Battery current enters a starter solenoid through this terminal: 200 A for up to 20 s. A copper bridge lands on its inner face, which is the datum; distances run outward.

The moulded cap offers a pocket of 15.3 × 13.3 mm with its floor at 4.5 mm, then a gland of 11.6 mm bore to 6.9 mm, then a 9.5 mm hole up to the outside face at 24.3 mm. An O-ring, 9 mm inside with 1.5 mm cord, works in the gland. It is slipped on from the outer end and mustn't be cut.

Outside come an M8 washer (1.6 mm), a thin nut (4 mm), the cable's lug (3 mm) and a flange nut (8 mm). They are tightened to 8 N m, about 5 kN, and the terminal mustn't turn. Splash and engine-bay heat up to 90 °C. 200,000 a year.

Copper keeps the terminal cool: M8 has 36.6 mm² of section, so 200 A is 5.5 A/mm². The nut's 5 kN makes 137 MPa there, which cold-worked copper can take. Cold heading and thread rolling waste no metal.

- **Head:** 15 × 13 mm and 4.5 mm thick, it fills the pocket with 0.15 mm a side. Its oblong shape stops it turning, and its face is the contact.
- **Shank:** 9.2 mm, thicker than the thread, so the O-ring passes the thread and seals on a clean surface. The gland leaves 1.2 mm for the 1.5 mm cord: 20% squeeze.
- **Lead-in:** a 15° cone, 2.2 mm long with an R3 crest, opens the ring from thread to shank without an edge.
- **Thread:** it starts 2.5 mm inside the cap's face, so the washer and thin nut can pull down fully. The stud stands out 21.7 mm. The stack takes 16.6 mm, and the tapered point 2.5 mm.

CAD program (CadQuery, mm):

```python
"""Battery stud.

The origin is on the contact face and z points inward, so the brief's distances are negative here.
Sizes named *_Z are stations from the rear end of the solenoid's case, 1 mm inward of that face.
"""

from math import cos, radians, sin, tan
import cadquery as cq

CONTACT_Z = -1  # face of the head
BOSS_B_Z = -25.3
STUD_D = 8
STUD_PITCH = 1.25
RUN_OUT = 1.3
TIP_B_Z = -47
TIP_D = 6.4
POINT_B = 2.5
STUD_HEAD_W = 15
STUD_HEAD_H = 13
STUD_HEAD_R = 2
STUD_HEAD = 4.5
STUD_SHANK = 9.2  # thicker than the thread: the seal passes over that untouched
RAMP_ANGLE, RAMP_R = 15, 3  # a cone with a rounded crest leads the seal onto the battery stud's shank, ISO 3601-2
RAMP_L = (STUD_SHANK - STUD_D) / 2 / tan(radians(RAMP_ANGLE))
THREAD_B_Z = BOSS_B_Z + 2 * STUD_PITCH

tip, shoulder = TIP_B_Z - CONTACT_Z, THREAD_B_Z + RUN_OUT - CONTACT_Z
crest = (STUD_SHANK / 2, shoulder + RAMP_L)
crest_l = RAMP_R * tan(radians(RAMP_ANGLE / 2))  # from the crest's corner to the ends of its rounding

head = (
    cq.Workplane("XY")
    .rect(STUD_HEAD_W, STUD_HEAD_H)
    .extrude(-STUD_HEAD)
    .edges("|Z")
    .fillet(STUD_HEAD_R)
)
shank = (
    cq.Workplane("XZ")
    .moveTo(0, tip)
    .lineTo(TIP_D / 2, tip)
    .lineTo(STUD_D / 2, tip + POINT_B)
    .lineTo(STUD_D / 2, shoulder)
    .lineTo(crest[0] - crest_l * sin(radians(RAMP_ANGLE)), crest[1] - crest_l * cos(radians(RAMP_ANGLE)))
    .tangentArcPoint((crest[0], crest[1] + crest_l), relative=False)
    .lineTo(STUD_SHANK / 2, -STUD_HEAD)
    .lineTo(0, -STUD_HEAD)
    .close()
    .revolve(360, (0, 0), (0, 1))
)

result = head.union(shank)
```
